- Job: a thumb lever that holds a pipe cutter's feed screw against thrust, lets it click forward when pushed, and frees it when pressed.
- Datum: screw axis x = 0 (outward is negative), frame's rear end y = 0.
- Screw: trapezoidal, right hand, pitch 1.5 mm, crests 9.9 mm, roots 8.2 mm, flanks 15°. It lies in a 10 mm wide trough of a bar whose top is at x = -6.
- Pivot: fixed 4.008 mm dowel at (-11, 24).
- Housing slot: 8.5 mm wide, open to the screw from y = 12.5 to 45.5. Behind that a bridge at x = -12 stops the tail.
- Spring: 5 mm across, at y = 7.5, pushes the tail outward with about 6 N.
- Thrust: 2 kN rearward. It must pull the teeth in, never out.
- Pressed, every tooth clears the crests by 0.2 mm or more.
- The cheeks beside it end at x = -20; the thumb needs something to find.
- Yearly need: 4,000.

Ten teeth from y = 27.5 to 42.5 bear on about 48 mm² of flank, or 42 MPa at 2 kN. That calls for hard steel: 42CrMo4, hardened and zinc plated.

Thrust acts on the teeth 6.4 mm inside the pivot and swings the nose in. The 15° flanks push it out with 0.27 of the thrust on an arm of 18.5 mm at most, worth 5.0 mm. So every tooth stays in under load.

Pressing the tail onto the bridge turns the lever by 7.7°. The rear teeth sit close to the pivot and lift only about 0.5 mm, so full-height teeth there would stay 0.2 mm in the thread. A 12 mm saddle tilted by 5° cuts them lower, so that they clear too.

The outline is laser cut from 8 mm plate. The thread is then cut on the lathe as part of a true internal thread and runs out on a thin rim at each side. The tail has a 6 mm spring seat, and its hump stands 4.3 mm above the cheeks for the thumb.

CAD program (FreeCAD, mm):

```python
"""Release nut."""

import math

import FreeCAD as App
import Part
from FreeCAD import Vector


def tan(degrees):
    return math.tan(math.radians(degrees))


EDGE = 0.5  # fillet round the floor of the spring seat
PIN_PLAY = 0.1
DOWEL_D = 4
PITCH, THREAD_D, THREAD_DEEP, ROOT_FLAT, FLANK = 1.5, 9.9, 0.85, 0.55, 15
CREST_FLAT = PITCH - ROOT_FLAT - 2 * THREAD_DEEP * tan(FLANK)
THREAD_START = -44
PIVOT = (-11, 24)
NUT_W, NOSE_Y, NOSE_TOP, NOSE_UNDER, TAIL_Y, TAIL_UNDER = 8, 42.5, -16, -5.4, 2, -15
NUT_OUTLINE = [(NOSE_UNDER, 23, 0), (-8, 18, 3), (TAIL_UNDER, 15, 2), (TAIL_UNDER, TAIL_Y, 0), (-22, TAIL_Y, 1.5),
               (-24.5, 15, 3), (NOSE_TOP, 28, 6), (NOSE_TOP, NOSE_Y, 1), (NOSE_UNDER, NOSE_Y, 0)]
TEETH, NUT_MINOR, NUT_MAJOR, BACKLASH = 10, 8.4, THREAD_D + 0.02, 0.35
PAD_X, PAD_W, RIM_X = -2.4, 7.4, -3.3  # the thread runs out on a rim at each side
SADDLE_D, SADDLE_X, SADDLE_TILT = 12, -4.7, 5  # the teeth grow toward the nose, so that all lift clear together
PAD_FROM, GAP_FLAT = NOSE_Y - TEETH * PITCH, CREST_FLAT + BACKLASH
GAP_START = THREAD_START + PITCH * ((PAD_FROM - THREAD_START) // PITCH - 0.5) - BACKLASH / 2 + 0.02  # in mesh with the screw
SEAT_Y = 7.5
SEAT_D = 6
SEAT_HIGH = -19.5


def thread_groove(bottom, mouth, flat):
    """One turn of a right-handed groove along Z, flat wide at the radius bottom, and open toward the radius mouth."""
    half = flat / 2 + abs(mouth - bottom) * tan(FLANK)
    turn = Part.makeHelix(PITCH, PITCH, bottom)
    profile = Part.makePolygon([
        Vector(bottom, 0, -flat / 2),
        Vector(mouth, 0, -half),
        Vector(mouth, 0, half),
        Vector(bottom, 0, flat / 2),
        Vector(bottom, 0, -flat / 2),
    ])
    return Part.Wire(turn).makePipeShell([profile], True, True)


def nearest_edge(shape, point):
    return min(shape.Edges, key=lambda edge: edge.CenterOfMass.distanceToPoint(point))


corners = [Vector(x, y, -NUT_W / 2) for x, y, radius in NUT_OUTLINE]
nut = Part.Face(Part.makePolygon(corners + corners[:1])).extrude(Vector(0, 0, NUT_W))
for x, y, radius in NUT_OUTLINE:
    if radius:
        nut = nut.makeFillet(radius, [nearest_edge(nut, Vector(x, y, 0))])

for x, width in ((RIM_X, NUT_W), (PAD_X, PAD_W)):
    pad = Part.makeBox(x - NOSE_UNDER, NOSE_Y - PAD_FROM, width, Vector(NOSE_UNDER, PAD_FROM, -width / 2))
    nut = nut.fuse(pad).removeSplitter()

saddle = Part.makeCylinder(SADDLE_D / 2, 2 * NOSE_Y, Vector(0, -NOSE_Y, 0), Vector(0, 1, 0))
saddle = saddle.rotated(Vector(0, 0, 0), Vector(0, 0, 1), -SADDLE_TILT)
nut = nut.cut(saddle.translated(Vector(SADDLE_X + SADDLE_D / 2, PAD_FROM, 0)))
nut = nut.cut(Part.makeCylinder(NUT_MINOR / 2, 2 * NOSE_Y, Vector(0, PAD_FROM - NOSE_Y, 0), Vector(0, 1, 0)))

groove = thread_groove(NUT_MAJOR / 2, NUT_MINOR / 2 - 0.1, GAP_FLAT).rotated(Vector(0, 0, 0), Vector(1, 0, 0), -90)
for k in range(math.ceil((NOSE_Y + PITCH - GAP_START) / PITCH)):
    nut = nut.cut(groove.translated(Vector(0, GAP_START + k * PITCH, 0)))

nut = nut.cut(
    Part.makeCylinder(SEAT_D / 2, TAIL_UNDER - SEAT_HIGH, Vector(TAIL_UNDER, SEAT_Y, 0), Vector(-1, 0, 0))
)
nut = nut.makeFillet(EDGE, [nearest_edge(nut, Vector(SEAT_HIGH, SEAT_Y, 0))])
nut = nut.cut(Part.makeCylinder((DOWEL_D + PIN_PLAY) / 2, 2 * NUT_W, Vector(*PIVOT, -NUT_W)))

result = nut
Part.show(result)
```
